Behind the spinning roller of a robot vacuum, dust that the bristles miss must be gathered and guided up to them. This part does that, touching the floor along the whole mouth.

Positions are from the roller's axis, which is 19 mm above the floor:
- The roller is 38 mm across and must not be touched.
- The mouth is 163 mm wide.
- Behind it, a flat bed faces down 5 mm above the floor, from 15.5 to 23.3 mm behind the axis.
- A steel strip, 168 x 7.8 mm and 0.8 mm thick, clamps the part to this bed. Four spacers, 2.8 mm across, hold it 0.8 mm off the bed. They stand 19.2 mm behind the axis, 29.5 and 74 mm to either side of the middle.
- It drags over hard floor, grit and carpet, and must not scratch.
- Bed and roller share a housing that slides up and down, and its weight presses the part on the floor.
- 60,000 a year.

The lip must bend over grit and spring back, so it is silicone. One constant section 168 mm long covers the mouth with a little to spare at each end.

A flat foot 1 mm thick lies on the bed. The spacers leave 0.8 mm, so beside them the strip squeezes it by a fifth, the same however hard the screws are driven. Between them the thin strip bows: halfway along the 59 mm middle span it hardly squeezes the foot, and only keeps it on the bed. The grip comes from round the spacers, where the strip presses with tens of newtons at each. Four 3.1 mm holes let the spacers through and keep the lip from creeping out.

From the foot, a blade slopes forward and down at about 39 degrees to the floor, 9.6 mm behind the roller's axis. Dirt slides up it toward the bristles. It thins from about 1.0 to 0.8 mm, which spreads the bend along the blade, though it still bends most sharply at the foot. Unbent, it is 1.0 mm clear of the roller, but once the housing's weight and grit together lift the tip by more than about 1.1 mm toward the bed, it meets the bristles: the roller stays untouched only over finer grit. That misses the brief, so bed, strip and lip must move 4 mm to the rear. The strip's underside lies 3.4 mm above the lip's tip (5 - 0.8 - 0.8), so grit that passes under it lifts the tip by 3.4 mm at most, and the blade then still clears the roller by about 0.2 mm. Unbent, it would lie 3.5 mm from the bristles, so a trial must show that dust still reaches them. The section has no undercut across its thickness, so a plain two-plate mould is enough.

The model, in CadQuery:

```python
"""Scraper lip, as it sits in the robot: x runs along the mouth, -y is forward, y = 0 lies 15 mm behind the roller's axis, and z = 0 is the floor."""

import cadquery as cq

BED_Z = 5
BED_HALF = 84
SCRAPER_Y = (0, 7.8)
SCRAPER_LIP_Y = -5.4
SCRAPER_T = 1
SPACER_D = 2.8
SCRAPER_SCREWS = [(x, 4.2) for x in (-74, -29.5, 29.5, 74)]

low = BED_Z - SCRAPER_T
lip = (
    cq.Workplane("YZ")
    .polyline([
        (SCRAPER_Y[1], BED_Z),
        (SCRAPER_Y[0] - 0.5, BED_Z),
        (SCRAPER_LIP_Y, SCRAPER_T),
        (SCRAPER_LIP_Y, 0),
        (SCRAPER_Y[0] - 0.1, low),
        (SCRAPER_Y[1], low),
    ])
    .close()
    .extrude(BED_HALF, both=True)
    .faces(">Z")
    .workplane(origin=(0, 0, 0))
    .pushPoints(SCRAPER_SCREWS)
    .hole(SPACER_D + 0.3)
)

result = lip
```
